A palletizer's arm is a pair of steel tubes, 50 mm wide and 100 mm high, that stand out from an upright carriage plate, and each tube needs this part to brace it to the plate from above. From the plate's face and the tube's top, the plate reaches 475 mm up and its upper guide blocks are centred at 405 mm; each side carries 1.9 kN m at the plate, and a smaller brace already sits below the tube. On one side a 44 mm hole for cables goes through the plate, centred 135 mm up and 13 mm inside the tube's outer face. A light cover, its roof at least 430 mm above the tube, fixes to the part with an M6 screw 170 mm out and 23 mm up, and on one side a cable tray does so with an M4 screw 190 mm out and 155 mm up; 60 are needed a year.

The moment should enter the plate where the guide blocks can take it, so the brace rises to 405 mm, level with the upper blocks. That also stays under the cover.

It is a flat plate of 6 mm S235, laser-cut and welded to the tube's outer side, which it laps by 45 mm. On the side it stays clear of whatever runs on top of the tubes, and the cover can lie flat against it.

At the carriage plate it is 450 mm deep. Alone it would carry the 1.9 kN m with 1,900,000 / 202,500 = 9 MPa, so depth does the work and 6 mm is ample. On one side its foot crosses the cable hole, and about 35 mm of it has no plate behind it. The weld stops on either side of the hole, which leaves the stress under 10 MPa, and the bare edge there must be rounded by 1 mm before welding, so that it can't cut the cables. Away from the plate the moment falls, so the top edge slopes down at 45° to a 50 mm end, 440 mm out.

The M6 and M4 threads are tapped in both stays, so left and right are the same piece.

CAD program (FreeCAD, mm):

```python
"""Arm stay. The carriage plate's face is x = -330, the tube's top is z = 2085, and the arm points to -x."""

import FreeCAD as App
import Part
from FreeCAD import Vector


def grid(us, vs):
    return [(u, v) for u in us for v in vs]


BACK = Vector(0, 1, 0)
THROUGH = (-4000, 4000)
HG30_HEIGHT = 45
RAIL_PAD_T = 10
COLUMN = 250
COLUMN_X = -135
PAD_X = COLUMN_X - COLUMN / 2 - RAIL_PAD_T
LIFT_PLATE_T = 15
LIFT_FACE = PAD_X - HG30_HEIGHT - LIFT_PLATE_T
ARM_Z = 2085
STAY_T = 6
ARM_COVER_SCREWS = grid((-2600, -1550, -500), [2108])
REACH_TROUGH_SCREWS = grid((-2500, -1450, -520), [2240])


def drill(body, span, d, points):
    holes = [Part.makeCylinder(d / 2, span[1] - span[0], Vector(x, span[0], z), BACK) for x, z in points]
    return body.cut(holes)


def make_arm_stay():
    low = ARM_Z - 45
    corners = [(LIFT_FACE, low), (LIFT_FACE, 2490), (LIFT_FACE - 40, 2490), (LIFT_FACE - 440, low + 50), (LIFT_FACE - 440, low)]
    outline = Part.makePolygon([Vector(x, -STAY_T / 2, z) for x, z in [*corners, corners[0]]])
    stay = Part.Face(outline).extrude(BACK * STAY_T)
    stay = drill(stay, THROUGH, 6, ARM_COVER_SCREWS[2:])
    stay = drill(stay, THROUGH, 4, REACH_TROUGH_SCREWS[2:])
    return stay


result = make_arm_stay()
Part.show(result)
```
